Design the housing that holds a robot's largest joint drive and carries the next link at its side. Datum: turning seam, centred on the drive's axis, Z into the housing. 600 a year.

- The drive enters from Z 0. Its flange, 149.9 mm across, bears at Z 10 with ten M5 on a 139 mm circle, one of them toward +X. Behind it the drive is 128 mm across to Z 29, then at most 115 to Z 136. Its board, 131 mm across, stands at Z 174 and goes in afterwards from the far end.
- A seal 159 mm across and 3.5 deep sits at the mouth.
- The next link points along +X from a seam plane at X 102, Z 87. Its 153.9 mm spigot, with a 1.5 mm O-ring round its chamfered end, seats at X 87.5, with 16 radial M5 at X 94 and, midway between two of them, a 4 mm pin at X 96.5 toward the mouth. A flush band, 164 outside and 0.8 thick, covers them; its one M2.5 screw sits at X 94.5, 41° round from the pin toward +Y. Behind the spigot there may be a sensor board 145.8 mm across, whose screw heads reach to X 84.5.
- A cap, 172 outside and 167 inside, closes the far end: centre at Z 157, tilted 15°, highest over +X, on a 2 mm gasket. It is screwed to posts on the drive.
- 459 Nm peak; oil spray.

Two round bodies meet at right angles round one hollow, so I cast the housing in A356 in sand, on a core, and mill its three openings. A die would have to be paid back by 600 pieces a year.

Beyond the drive's seat the barrel's walls are 4 to 5.5 mm, thickened to 6 at the cap's rim. The drive bears on a ledge from Z 10 to 27, deep enough for M5 threads of 12 mm. Its 129 mm bore lets the 128 mm drive pass. The seal's seat and the flange's seat are cut from the same end, so they share an axis.

The tilted rim stands at Z 179 over the neck, above the neck's top at 169, and only at Z 135 behind. A lip 2.5 mm high centres the cap.

The neck's socket is 154 mm across, with countersunk screw holes and an open slot for the pin. A peak in tilt puts 2 × 459 / (16 × 0.077) = 745 N on the worst screw; at 6 kN its friction holds 900 N.

CAD program (CadQuery, mm):

```python
"""Shoulder housing."""

from math import cos, pi, radians, sin, tan
import cadquery as cq

LEAD_IN = 0.5
PITCH = {2.5: 0.45, 5: 0.8}
CLEAR = {5: 5.5}
DRILL_POINT = 140
WALL, RIM_WALL, SEAM_TILT = 4, 6, 15
LIP_SET_IN, LIP_HEIGHT = 3.2, 2.5  # the lip that locates a cap
SEAM_GAP = 0.5
BAND_T = 0.8
SOCKET_WALL = 5
SOCKET_LEDGE = 3.5
RELIEF, CORE_STOCK = 5, 1.5  # behind a socket's ledge the opening is cored small, and milled that deep round the sensor board
RIM_SEAL = 5
RIM_SEAL_W = 3.5
CLOCK_SLOT = (4.1, 7.5)

# The large size of joint drive, which both the barrel and the neck take
mouth = 164  # across the turning seam
seam = 172  # across the cap seam
band = 14  # width of the seam band
count = 10  # screws in a ring
screw = 5  # of the fixed rings
radial_screw = 5
radials = (16, 11.25)  # count, angle of the first
flange = (150, 139)  # diameter, screw circle
seat_z = 10  # height at which the drive bears on its housing
case = 120 + 2 * (screw - 1)

spigot = mouth - 2 * SOCKET_WALL
opening = spigot - 2 * SOCKET_LEDGE
face_z = -SEAM_GAP - band
band_z = -SEAM_GAP - band / 2
radial_z = face_z + radial_screw + 1.5
radial_angles = [radials[1] + k * 360 / radials[0] for k in range(radials[0])]
pin_angle = 180 + radials[1] - 180 / radials[0]
seat_d = mouth - 2 * BAND_T  # the seat under a seam band

# The housing: a barrel for a drive, with a neck whose socket takes the next link
seam_z = 157
neck_z = 87
reach = 102  # from the barrel's axis to the seam at the neck's end
clip = 221  # angle of the band's screw
ledge_z = seat_z + 3 * screw + 2
socket = cq.Location(cq.Plane((reach, 0, neck_z), (0, 0, 1), (1, 0, 0)))
rim = cq.Plane(cq.Location((0, 0, seam_z), (0, 1, 0), -SEAM_TILT))


def circle_of(d, count, start):
    """Points on a screw circle."""
    return [(d / 2 * cos(a), d / 2 * sin(a)) for a in (radians(start + 360 * k / count) for k in range(count))]


def turned(outline):
    """The (diameter, z) corners of an outline, revolved about Z."""
    return cq.Workplane("XZ").polyline([(d / 2, z) for d, z in outline]).close().revolve(360, (0, 0, 0), (0, 1, 0))


def ring(place, radius):
    return cq.Wire.makeCircle(radius, cq.Vector(0, 0, 0), cq.Vector(0, 0, 1)).moved(place)


def point_length(d, point=DRILL_POINT):
    return d / 2 / tan(radians(point / 2))


def tapped(d, depth):
    """A tapped hole that goes down from the origin, drilled two pitches past its thread."""
    core, end = d - PITCH[d], depth + 2 * PITCH[d]
    return turned([(0, 0.5), (d, 0.5), (d, -depth), (core, -depth), (core, -end), (0, -end - point_length(core))]).val()


def countersunk(d, depth):
    """A clearance hole for an ISO 10642 head that lies flush with the origin."""
    head = 2.24 * d
    return turned([(0, 0.5), (head + 1, 0.5), (CLEAR[d], (CLEAR[d] - head) / 2), (CLEAR[d], -depth), (0, -depth)]).val()


def radial(d, z, angles):
    """Places round a diameter, with their Z pointing outward."""
    return [cq.Location((0, 0, 0), (0, 0, 1), a) * cq.Location((d / 2, 0, z), (0, 1, 0), 90) for a in angles]


def socket_cuts():
    """What is cut for a socket: its bore with the relief behind it, the radial screw holes, the clocking pin's slot and the band screw's thread."""
    bore = turned([(0, face_z - RELIEF), (opening, face_z - RELIEF), (opening, face_z), (spigot, face_z), (spigot, -SEAM_GAP - LEAD_IN),
                   (spigot + 2 * (LEAD_IN + SEAM_GAP), 0), (0, 0)])
    slot = (
        cq.Workplane("XY")
        .box(SOCKET_WALL + 1, *CLOCK_SLOT, centered=False)
        .translate((spigot / 2 - 1, -CLOCK_SLOT[0] / 2, -SEAM_GAP - CLOCK_SLOT[1]))
        .rotate((0, 0, 0), (0, 0, 1), pin_angle)
    )
    screw_hole = countersunk(radial_screw, SOCKET_WALL)
    return [bore.val(),
            *[screw_hole.moved(place) for place in radial(seat_d - 0.6, radial_z, radial_angles)],
            slot.val(),
            tapped(2.5, SOCKET_WALL).moved(radial(seat_d, band_z, [clip])[0])]


def barrel_ring(t, wall=0):
    """Place and radius of the barrel's section, t of the way from its mouth to its slanted seam."""
    radius = (mouth + (seam - mouth) * (1 - (1 - t) ** 2)) / 2
    return cq.Location((0, 0, t * seam_z), (0, 1, 0), -t * SEAM_TILT), radius - wall


def on_barrel(z, angle, wall):
    place, radius = barrel_ring(z / (seam_z + (seam / 2 - wall) * cos(angle) * sin(radians(SEAM_TILT))), wall)
    return cq.Vector((place * cq.Location((radius * cos(angle), radius * sin(angle), 0))).toTuple()[0])


def loft_sides(wires, ruled=False):
    """The faces of a loft, without its flat ends."""
    return [face for face in cq.Solid.makeLoft(wires, ruled).Faces() if face.geomType() != "PLANE"]


def neck_blend(radius, wall, low, high):
    """The saddle that flows from the neck's round end into the barrel, which it meets between two heights."""
    x, sunk = reach + face_z, wall + 0.4
    wrap = radians(84)
    rails = []
    for k in range(24):
        across, up = sin(2 * pi * k / 24), -cos(2 * pi * k / 24)
        z, angle = (low + high + (high - low) * up) / 2, wrap * across
        start, end = cq.Vector(x, radius * across, neck_z + radius * up), on_barrel(z, angle, sunk)
        normal = (on_barrel(z, angle + 0.01, sunk) - end).cross(on_barrel(z + 1, angle, sunk) - end).normalized()
        knee = end + (start - end - normal * (start - end).dot(normal)) * (0.55 + 0.25 * up * up)
        rails.append([start * (1 - t) ** 2 + knee * (2 * t * (1 - t)) + end * (t * t) for t in (0.25, 0.5, 0.75, 1)])
    ends = [ring(cq.Location(cq.Plane((at, 0, neck_z), (0, 0, -1), (1, 0, 0))), r) for at, r in ((x, radius), (-20, 10))]
    saddles = [cq.Wire.assembleEdges([cq.Edge.makeSpline(list(points), periodic=True, parameters=[float(k) for k in range(25)])])
               for points in zip(*rails)]
    faces = [*loft_sides([ends[0], *saddles]), *loft_sides([saddles[-1], ends[1]], True),
             *[cq.Face.makeFromWires(end) for end in ends]]
    return cq.Workplane(obj=cq.Solid.makeSolid(cq.Shell.makeShell(faces)).fix())


def housing_skin():
    r = mouth / 2
    crest = seam_z + seam / 2 * sin(radians(SEAM_TILT))
    barrel = cq.Solid.makeLoft([ring(*barrel_ring(k / 4)) for k in range(5)])
    return cq.Workplane(obj=barrel).union(neck_blend(r, 0, max(neck_z - r - 10, 1), min(neck_z + r + 10, crest - 1)))


def housing_room():
    """The cored room, above the ledge that the drive is screwed to"""
    r = opening / 2
    first = ledge_z / seam_z
    sections = [ring(cq.Location((0, 0, ledge_z)), barrel_ring(first, WALL + 1.5)[1]),
                *[ring(*barrel_ring(first + (1 - first) * k / 4, WALL)) for k in (1, 2, 3)], ring(*barrel_ring(1, RIM_WALL))]
    return cq.Workplane(obj=cq.Solid.makeLoft(sections)).union(
        neck_blend(r - CORE_STOCK, WALL + 1.5, max(neck_z - r - 8, ledge_z + 2), neck_z + r + 3))


housing = (
    housing_skin()
    .union(cq.Workplane(rim).circle(seam / 2 - LIP_SET_IN).extrude(LIP_HEIGHT))
    .union(cq.Workplane("YZ", origin=(reach + face_z, 0, neck_z)).circle(seat_d / 2).extrude(band))
    .cut(housing_room())
    .cut(cq.Workplane(rim).circle(seam / 2 - RIM_WALL).extrude(LIP_HEIGHT))
)

# seats for the rim seal and for the drive's flange, which is bedded on liquid gasket, and the flange's threads
seal = spigot + RIM_SEAL
flange_hole = tapped(screw, 2 * screw + 2)
flange_holes = [flange_hole.moved(cq.Location((x, y, seat_z), (1, 0, 0), 180))
                for x, y in circle_of(flange[1], count, 90 + 180 / count)]
housing = (
    housing
    .cut(turned([(0, 0), (seal + 2 * LEAD_IN, 0), (seal, LEAD_IN), (seal, RIM_SEAL_W), (0, RIM_SEAL_W)]))
    .cut(turned([(0, 0), (flange[0], 0), (flange[0], seat_z), (case + 1, seat_z), (case + 1, ledge_z + 1), (0, ledge_z + 1)]))
    .cut(cq.Workplane("XY").newObject(flange_holes))
    .cut(cq.Workplane("XY").newObject([tool.moved(socket) for tool in socket_cuts()]))
)

result = housing
```
